We need the front half of a round guard for the foot of a palletizing robot. It keeps hands and dirt away from a swinging stop and its dampers, and comes off when a damper is changed.

Take heights from the floor and angles from the middle of this half. The cast foot has a round seat of radius 434 mm from 100 to 128 mm high, with a ledge below it that reaches out to radius 440 or more. M6 threads sit in the seat at 0° and ±84°, 114 mm up; being cast, the seat scatters by a millimetre or two. The rear half meets this one at ±90°. Behind each seam a strap offers an M6 thread at ±87.5°, 490 mm up. Nothing else inside reaches beyond radius 430. The turning column begins at 522 mm.

The guard carries no load except knocks. The hall is dusty and wet. 400 a year.

This is a light cover on a large radius, so I use 2 mm DC01 sheet, laser-cut flat, rolled to an outside radius of 436 mm and powder-coated. The inside then lies on the 434 mm seat.

It hangs on its screws from 103 mm up to 518, which leaves 4 mm under the turning column. It doesn't stand on the ledge at 100 mm, because that is cast like the seat: one that is 2 mm high would lift the foot's slots 1.7 mm too far for their screws.

The arc is 179° rather than 180°. With a rear half cut the same way, each seam stays open by 7.6 mm. A seat 2 mm smaller in radius takes 6.3 mm of that, so the two never fight over the last millimetre; an arc of 179.6° would leave only 3 mm to take.

Three screws hold the foot and one holds each upper corner. All five holes are slots, 13 mm long round the circumference and 6.6 mm high. An M6 screw can shift 3.5 mm either way in them, for the scatter of the cast seat, but only 0.3 mm up or down. On a seat 2 mm larger in radius, the threads at ±84° lie 2.9 mm further along the sheet, 0.9 mm more than slots of 10 mm would allow. There are no flanges or folds: the curve and the five screws keep the sheet in shape.

On that larger seat each seam also opens from 7.6 to about 14 mm, enough for a finger to reach in toward the swinging stop. So a strip of the same sheet, 45 mm wide, is spot-welded inside each end of the guard before coating, from 132 to 470 mm high. The welds have 20 mm of its width, and 25 mm reach past the end; on the larger seat 11 mm of that still lie behind the rear half.

Two neighbours must match. The strap behind each seam covers it from 475 to 505 mm; its designer is asked to take it up to 517, with the threads left where they are, so that no finger gets in above it. The rear half's designer is asked for the same arc, slots and lower edge.

The part in CadQuery (millimetres):

```python
"""Front jacket."""

import math
import cadquery as cq


def radial(r, angle, z):
    """A face that looks away from the z axis."""
    return cq.Plane(origin=(*polar(r, angle), z), xDir=(0, 0, 1), normal=(*polar(1, angle), 0))


def polar(r, angle):
    return r * math.cos(math.radians(angle)), r * math.sin(math.radians(angle))


CLEARANCE = {3: 3.4, 4: 4.5, 5: 5.5, 6: 6.6, 8: 9, 10: 11, 12: 13.5, 16: 17.5, 20: 22, 24: 26}
JACKET_R = 436
JACKET_Z = (103, 518)     # clear of the cast ledge at 100
JACKET_SHEET = 2
JACKET_SCREW_Z, JACKET_SCREWS = 114, (0, 84, -84, 96, -96, 152, -152)
JACKET_ARC = 179          # degrees
JACKET_SLOT = 13                                          # length round the circumference, for the scatter of the cast seat
STRAP_Z = 490
STRAP_ANGLE = 2.5
SEAM_LAP, SEAM_Z = (20, 25), (132, 470)     # the strip inside each end: its widths on this half and past the end; its heights


def shell_strip(r, thickness, z0, z1, arc, middle=0):
    return (
        cq.Workplane("XZ")
        .moveTo(r - thickness, z0)
        .rect(thickness, z1 - z0, centered=False)
        .revolve(arc, (0, 0, 0), (0, 1, 0))
        .rotate((0, 0, 0), (0, 0, 1), middle - arc / 2)
    )


def jacket_holes():
    """Angle from the middle of the jacket half, and height, of its screws."""
    foot = [(a, JACKET_SCREW_Z) for a in JACKET_SCREWS if abs(a) <= 90]
    return foot + [(way * (90 - STRAP_ANGLE), STRAP_Z) for way in (1, -1)]


half = shell_strip(JACKET_R, JACKET_SHEET, *JACKET_Z, JACKET_ARC)

# the spot-welded strips that close the seams
inside = JACKET_R - JACKET_SHEET
welded, reach = (math.degrees(width / inside) for width in SEAM_LAP)
for way in (1, -1):
    half = half.union(
        shell_strip(inside, JACKET_SHEET, *SEAM_Z, welded + reach, way * (JACKET_ARC + reach - welded) / 2)
    )

for angle, z in jacket_holes():
    half = half.cut(
        cq.Workplane(radial(JACKET_R + 1, angle, z))
        .slot2D(JACKET_SLOT, CLEARANCE[6], 90)
        .extrude(-2 * JACKET_SHEET)
    )

result = half
```
